Where the lead leaves a small servo we need a piece that seals the opening, keeps the wires from kinking and stops a 20 N tug from reaching the solder joints. The lead is three wires, each 1.3 mm across, side by side and touching.

Measure from the lead's middle at the case's outer face, in mm. The end wall is 1.2 thick. It has an open-topped notch 5.1 wide, whose floor is 1.2 below the lead. The other half of the case closes the notch 1.45 above the lead. A 0.6 seal cord crosses the notch from 0.5 to 1.25 behind the outer face, in a groove whose floor is 0.99 above the lead. Inside, the floor is 2.15 below the lead and the room is 7.5 wide; the board that the wires are soldered to starts 4.4 behind the outer face, 4.05 above the lead. Splashes, up to 40 °C, 200,000 a year.

It must flex, seal and be pushed in by hand, so it is moulded silicone. A core that slides out along the lead forms the passage.

The neck is 5.4 mm wide for the 5.1 mm notch and slightly taller than the opening, so closing the case squeezes it all round. The seal's groove runs on across its top, so the cord isn't lifted there.

Inside the wall is a flange 6.6 × 3.7 × 1 mm. It overlaps the notch by 0.75 mm a side, which resists its being drawn through. Outside, the body tapers from 6.6 × 3.7 to 5.8 × 3.1 mm over 6.1 mm, so it bends more easily toward the tip and spreads the wires' bend.

The passage is three 1.2 mm holes joined by a thin slot. Each grips its 1.3 mm wire by 0.1 mm. That squeeze seals the wires, but against a tug it falls well short of 20 N. Stretched by 8%, silicone of about 2.5 MPa presses with some 0.2 MPa on 77 mm² of wire, which is 16 N; at a friction of 0.5 that holds 8 N, and the squeezed neck adds perhaps 3 N.

So the lead's designer is asked for a stiff clip, 6.6 mm wide, 3 mm high and 1.5 mm thick, crimped on the wires' insulation against the flange's inner face once the wires are through the passage. Without it, a tug above some 11 N reaches the solder joints. It can't follow the wires through the 5.1 mm notch. Its edges are rounded, so that they don't cut the insulation, and it ends 3.7 mm behind the outer face, 0.7 mm short of the board. The wires need 1 mm of slack between clip and board, as the flange gives a little, and 20 N has to be tested with the clip on.

The part in build123d (millimetres):

```python
"""Strain relief."""

from build123d import *

SLIP = 0.05
LENGTH = 40
SHELL_Z = 5
REBATE_L = 37.6
SPIGOT_L = REBATE_L - 2 * SLIP
GASKET_GROOVE_W = 0.75
GASKET_GROOVE_H = 0.46
WALL = 1.2
WIRE_D = 1.3
LEAD_Z = 3.55
RELIEF_L, RELIEF_ROOT, RELIEF_TIP, RELIEF_ROUND = 6.1, (6.6, 3.7, 1.55), (5.8, 3.1, 1.3), 0.4  # its sections: width, height, corner
NECK_W, NECK_Z, NECK_H, NECK_R, FLANGE_T = 5.4, 2.2, 2.9, 0.6, 1
GRIP_D = 1.2
GRIP_WEB = 0.6


def lead_passage(beyond=0):
    with BuildPart() as passage:
        with BuildSketch(Plane.YZ.offset(-WALL - FLANGE_T)):
            Rectangle(2 * WIRE_D, GRIP_WEB)
            with GridLocations(WIRE_D, 0, 3, 1):
                Circle(GRIP_D / 2)
        extrude(amount=WALL + FLANGE_T + RELIEF_L + beyond)
    return passage.part


def strain_relief_skin():
    with BuildPart() as skin:
        for x, section in ((0, RELIEF_ROOT), (RELIEF_L, RELIEF_TIP)):
            with BuildSketch(Plane.YZ.offset(x)):
                RectangleRounded(*section)
        loft()
        fillet(skin.faces().sort_by(Axis.X)[-1].edges(), RELIEF_ROUND)
        with BuildSketch(Plane.YZ) as neck:
            with Locations((0, NECK_Z - LEAD_Z)):
                Rectangle(NECK_W, NECK_H, align=(Align.CENTER, Align.MIN))
            fillet(neck.vertices().group_by(Axis.Y)[0], NECK_R)
        extrude(amount=-WALL)
        # the gasket's groove runs on across the neck
        with Locations((-WALL, 0, SHELL_Z - GASKET_GROOVE_H - LEAD_Z)):
            Box(SPIGOT_L / 2 + GASKET_GROOVE_W + WALL - LENGTH / 2, NECK_W, NECK_H, align=(Align.MIN, Align.CENTER, Align.MIN), mode=Mode.SUBTRACT)
        # the flange, whose flat inner face is the seat of the lead's clip
        with BuildSketch(Plane.YZ.offset(-WALL)):
            RectangleRounded(*RELIEF_ROOT[:2], NECK_R)
        extrude(amount=-FLANGE_T)
    return skin.part


with BuildPart() as relief:
    add(strain_relief_skin())
    add(lead_passage(), mode=Mode.SUBTRACT)

result = relief.part
```
